A robot's base has a window in its side, through which a circuit board is serviced. The part closes the window and carries the board on its inner side, so that both come out together. Measure from the window's centre, in mm.

- Window: 108 wide × 56 high.
- Machined face round it: 67 to each side, 45 up and 51 down.
- Six M4 threads in that face, at 0 and ±59 across, ±34 up and down.
- A foam gasket, 1 thick when free, lies between; it must be pressed to about half at the screws.
- The board stands on four spacers with M3 threads, at ±45 across and ±20 up and down.
- Load: only the board and the gasket's pressure.
- Hot dust and spatter outside.
- 300 a year.

Nothing here needs depth, so a flat plate does: 1.9 mm steel DC01, laser-cut, deburred and painted against the dust and heat.

It measures 132 × 82 mm with 6 mm corners. That stays on the machined face and leaves the gasket a land 12 mm wide at the sides and 13 mm above and below the window. The six M4 clearance holes lie 7 mm from the edge. The gasket is soft foam, so thin sheet can press it between screws 59 to 68 mm apart.

Four 3.4 mm holes take the spacers' screws from outside. The board is therefore mounted on the bench, and no thread is needed in the sheet.

The model, in CadQuery:

```python
"""Hatch, drawn in place on the base: x across, z up, and -y outward.

The origin is the middle of the base's underside; the window's centre, on the machined face, is at (0, -142, 51)."""

import cadquery as cq

SHEET = 1.9
GASKET = 1
CLEARANCE = {3: 3.4, 4: 4.5, 5: 5.5, 6: 6.6, 8: 9, 10: 11, 16: 18}

HATCH_Y = -142
HATCH_Z = 51
HATCH_WIDTH, HATCH_HEIGHT, HATCH_RADIUS = 132, 82, 6

hatch = (
    cq.Workplane("XZ", origin=(0, HATCH_Y - GASKET, HATCH_Z))
    .rect(HATCH_WIDTH, HATCH_HEIGHT)
    .extrude(SHEET)
    .edges("|Y")
    .fillet(HATCH_RADIUS)
)

# Clearance holes: the hatch's own screws, then those of the board's spacers
hatch = (
    hatch.faces("<Y")
    .workplane(origin=(0, 0, HATCH_Z))
    .rarray(59, 68, 3, 2)
    .hole(CLEARANCE[4])
    .faces("<Y")
    .workplane(origin=(0, 0, HATCH_Z))
    .rarray(90, 40, 2, 2)
    .hole(CLEARANCE[3])
)

result = hatch
```
